At the top of a patient lift's arm, a pair of these carries the axis on which the chest support tilts. From that axis, with positive toward the user and up:

- A 50 mm wide box spine leans 15 degrees toward the user. Its centre line passes through (-234, -99) and it ends 35 mm beyond. The part lies on its inner face.
- A 32 mm tie tube crosses at (-234, -99), and a 32 mm handle tube at (-45, -11).
- The tilt boss has a 22 mm spigot and a 28 mm body.
- A cover post with an M4 stud stands at (8, -21).
- A 24 mm wide panel stay is welded to the outer face, its inner end at (-210, -20).

If the tilt drive stalls on its stop, each part takes 12 kN at the axis, mostly up, and 8 kN down at the handle tube. Yearly need: 2,000.

All the forces lie in one plane, and the axis stands 254 mm from the tie tube. A flat plate is deep in that direction, so I laser-cut it from 4 mm S355.

Its foot runs 145 mm down the spine. At the lower end it is 47 mm wide, a little less than the spine's 50. That leaves no flat ledge, as the spine's corners are rounded by 4 mm: at the sides the weld bridges a gap of about 1 mm. From 30 mm up, the plate reaches past the spine on both sides, and the weld runs between its outer face and the spine's sides. The tube holes are 32.3 mm and the boss hole 22.3, so everything slides together in the jig.

Stalled, the boss presses on the plate with 12,000 / (4 x 22) = 136 MPa. The nose is rounded by 26 mm about the axis, which leaves 15 mm of steel outside the hole, and 19 mm remain between it and the handle tube's hole. Those two forces oppose each other, so that strip matters most.

The post's hole is tapped M4 after welding. A three-cornered window is cut in the middle of the plate.

The part in OpenSCAD (millimetres):

```openscad
// Head plate, drawn flat from the side: x toward the user, y up. The tilt axis lies at tilt_at, not at the origin.

$fn = 96;

lift_at = [79, 283];
tilt_at = [444, 870];  // the tilt axis
arm_lean = 15;
web = 4;
tube_d = 32;
weld_play = 0.3;
tilt_spigot = 22;
tie_places = [110, 505];
handle_at = [399, 859];
head_screw = [452, 849];
head_corners = [[each head_screw, 24], [each tilt_at, 26], [217, 862, 20], [168, 676, 8], [198, 668, 8], [300, 690, -50]];
head_window = [[366, 830, 14], [268, 837, 22], [262, 780, 16]];

// A point on the arm's axis, seen from the side.
function on_arm(z) = lift_at + z * [sin(arm_lean), cos(arm_lean)];

// The heading of the belt's straight run from circle a to circle b.
function heading(a, b) =
    atan2(b.y - a.y, b.x - a.x) + asin((a.z - b.z) / norm([b.x - a.x, b.y - a.y]));

// The face inside a belt laid anticlockwise round circles [x, y, r]; a negative r is a hollow.
module belt(circles) {
    n = len(circles);
    polygon([
        for (i = [0 : n - 1])
            let (
                c = circles[i],
                before = heading(circles[(i + n - 1) % n], c),
                change = heading(c, circles[(i + 1) % n]) - before,
                turn = change - 360 * round(change / 360),
                steps = max(1, ceil($fn * abs(turn) / 360))
            )
            for (k = [0 : steps])
                let (a = before + turn * k / steps)
                [c.x + c.z * sin(a), c.y - c.z * cos(a)]
    ]);
}

linear_extrude(web)
    difference() {
        belt(head_corners);
        belt(head_window);
        for (p = [handle_at, on_arm(tie_places[1])])
            translate(p) circle(d = tube_d + weld_play);
        translate(tilt_at) circle(d = tilt_spigot + weld_play);
        translate(head_screw) circle(d = 4);  // M4 for the head cover's post
    }
```
